This is the top section of a loose drive-on ramp for a vehicle lift. One person lifts the ramp on and off, so every kilogram counts.

Datum: x runs down the slope from the bend of a steel hook plate; y runs from the ramp's middle.
- The hook plate, 8 mm thick, lies on this section as far as x 110. Four M8 x 30 screws come down through it, at x 36, y ±198 and at x 78, y ±105. Together they pull up to 25 kN.
- At x 141 the next section begins. It is 24 mm deep and 492 mm wide, and the joint must carry bending over the full width.
- A wheel brings 12 kN, spread over about 250 mm of width. The ramp is 826 mm long and supported at its ends.
- Wet, salty tyres. 2,000 a year.

Low mass, full-width stiffness and salt point to a hollow aluminium extrusion, 6061-T6, sawn to 492 mm. It fills x 3 to 141 at 24 mm depth, with 4 mm skins.

Two solid webs, 18 mm wide, run under the screw rows at x 36 and x 78. The M8 holes are drilled and tapped through them. About 22 mm of thread engages, so 25 kN over four screws strains the threads to only some 15 MPa.

The lower edge is welded to the next section, and welding softens this alloy to a yield of roughly 115 MPa. The metal is therefore solid from x 116 and then splits into two lips 9 mm thick. With a wheel over the joint they see about 59 MPa. Half of the weld's 60 degree vee is extruded on to each lip, with a 2 mm root, so nothing has to be machined before welding.

The model, in FreeCAD:

```python
"""Ramp head. Here y is the height, with the tread at 0; the datum's y, across the ramp, runs along z."""

from math import radians, tan

import FreeCAD as App
import Part
from FreeCAD import Vector

RAMP_W = 492
PLANK_T = 24
SKIN = 4
WELD_EDGE = 25
WELD_LIP = 9
WELD_ROOT, WELD_BEVEL = 2, 30
HEAD_END = 141
RAMP_SCREWS = [(x, side * y) for x, y in ((36, 198), (78, 105)) for side in (-1, 1)]


def make_bar(x, width, height):
    """A bar across the whole ramp, centred on x and on the plank's mid-height."""
    return Part.makeBox(width, height, RAMP_W, Vector(x - width / 2, -(PLANK_T + height) / 2, -RAMP_W / 2))


def make_extrusion(start, end, webs, seams):
    """A hollow aluminium section with its tread at y = 0, sawn to the ramp's width; webs are (x, width).
    At a seam two bevelled lips are welded through, and stay thick as far as the weld softens them."""
    vee = WELD_LIP - WELD_ROOT
    mouth = vee * tan(radians(WELD_BEVEL))
    middle = (start + end) / 2

    cells = make_bar(middle, end - start - 2 * SKIN, PLANK_T - 2 * SKIN)
    for x, width in webs + [(x, 2 * WELD_EDGE) for x in seams]:
        cells = cells.cut(make_bar(x, width, 2 * PLANK_T))

    plank = make_bar(middle, end - start, PLANK_T).cut(cells)
    for x in seams:
        plank = plank.cut(make_bar(x, 2 * (WELD_EDGE - WELD_LIP), PLANK_T - 2 * WELD_LIP))
        for y, way in ((0, -1), (-PLANK_T, 1)):
            points = [(x - mouth, y), (x, y + way * vee), (x + mouth, y), (x - mouth, y)]
            profile = Part.makePolygon([Vector(px, py, -RAMP_W / 2) for px, py in points])
            plank = plank.cut(Part.Face(profile).extrude(Vector(0, 0, RAMP_W)))
    return plank


head = make_extrusion(3, HEAD_END, [(x, 18) for x, _ in RAMP_SCREWS[::2]], [HEAD_END])
for x, z in RAMP_SCREWS:
    head = head.cut(Part.makeCylinder(8 / 2, PLANK_T, Vector(x, 0, z), Vector(0, -1, 0)))

result = head
Part.show(result)
```
